On a load port, one pin lifts a lever under a wafer cassette's floor and so opens the frame lock. The lever's own V-shaped seat then locates the cassette on that pin. This part leads the pin in, guides the lever and stops it. Heights are below the floor's underside; lengths are from midway between two mounting holes, outward from the wafers' axis.

1. The floor is 4 mm thick, with holes countersunk for M3 x 10 screws at 15 mm outward, 10 mm to the right, and 15 mm inward, 10 mm to the left, seen from above and looking outward.
2. The lever is 12.5 mm wide and 6 mm thick. It pivots 61 mm inward, with 0.6 mm of side play there, and swings 2.1° down from level.
3. It must stop level, its top 4.5 mm down, under 29 N from the pin.
4. The pin is 12 mm across, 20.1 mm outward. It may arrive 3 mm off to either side.
5. A bench may lie 17.5 mm down.
6. No grease; 1,500 a year.

Here the lever, not the block, seats the pin, so the block must hold the lever true sideways and in height. It is milled from 6061-T6 and hard anodised, because the lever rubs in it without grease. The lead-in flanks also get PTFE.

A slot 12.62 mm wide runs the full 50 mm length. It gives the 12.5 mm lever 0.12 mm of play as cut and about 0.05 mm once coated. The pivot's 0.6 mm of play therefore does not reach the pin. The slot's floor is 4.5 mm below the cassette's floor and stops the lever level. Most of the 29 N passes through that 4.5 mm web into the cassette's floor; the lever's tip and pivot take the rest.

Below the slot, 45° flanks open to a 23 mm mouth, so a 12 mm pin can be 5.5 mm off and still enter. Once home, the pin has 0.3 mm each side in the slot, so only the lever's seat locates it.

The block is 40 mm wide and 16.5 mm high, 1 mm clear of a bench. Its M3 threads stand 2.2 mm from the slot.

The model, in OpenSCAD:

```openscad
// Slotted V-block. Its slot guides the lever, and the slot's floor is the lever's upper stop.

$fn = 96;

FLOOR_Z = 17.5;
PORT_Z = -2;  // the pins' feet, counted up from a bench's level like FLOOR_Z; the cassette's side rails, which stand on a bench, stay clear of the load port when a full load flexes the floor and sinks them by 1.2
APEX_Z = PORT_Z + 14.5;
RELIEF_Z = PORT_Z + 13.5;
RELIEF_W = 6;
V_L = 50;
V_W = 40;
V_H = 16.5;
V_CORNER = 1.5;
V_SCREWS = [[15, -10], [-15, 10]];
V_TAP = 7;
LEVER_W = 12.5;
LEVER_TOP = APEX_Z + 0.5;
LEVER_SLOT = LEVER_W + 0.12;
eps = 0.01;

// Hangs under z = 0, the groove along x.
module v_block() {
    apex = APEX_Z - FLOOR_Z;
    flank = [
        [apex + V_H + eps, -V_H - eps],
        [RELIEF_W / 2, apex - RELIEF_W / 2],
        [RELIEF_W / 2, RELIEF_Z - FLOOR_Z]
    ];
    difference() {
        translate([0, 0, -V_H])
            linear_extrude(V_H)
                offset(r = V_CORNER)
                    square([V_L - 2 * V_CORNER, V_W - 2 * V_CORNER], center = true);
        rotate([90, 0, 90])
            linear_extrude(V_L + 2 * eps, center = true)
                polygon(concat(flank, [for (i = [2:-1:0]) [-flank[i][0], flank[i][1]]]));
        for (p = V_SCREWS)
            translate([p[0], p[1], -V_TAP])
                cylinder(h = V_TAP + eps, r = 3 / 2);
    }
}

difference() {
    v_block();
    translate([-V_L / 2 - eps, -LEVER_SLOT / 2, LEVER_TOP - FLOOR_Z - V_H])
        cube([V_L + 2 * eps, LEVER_SLOT, V_H]);
}
```
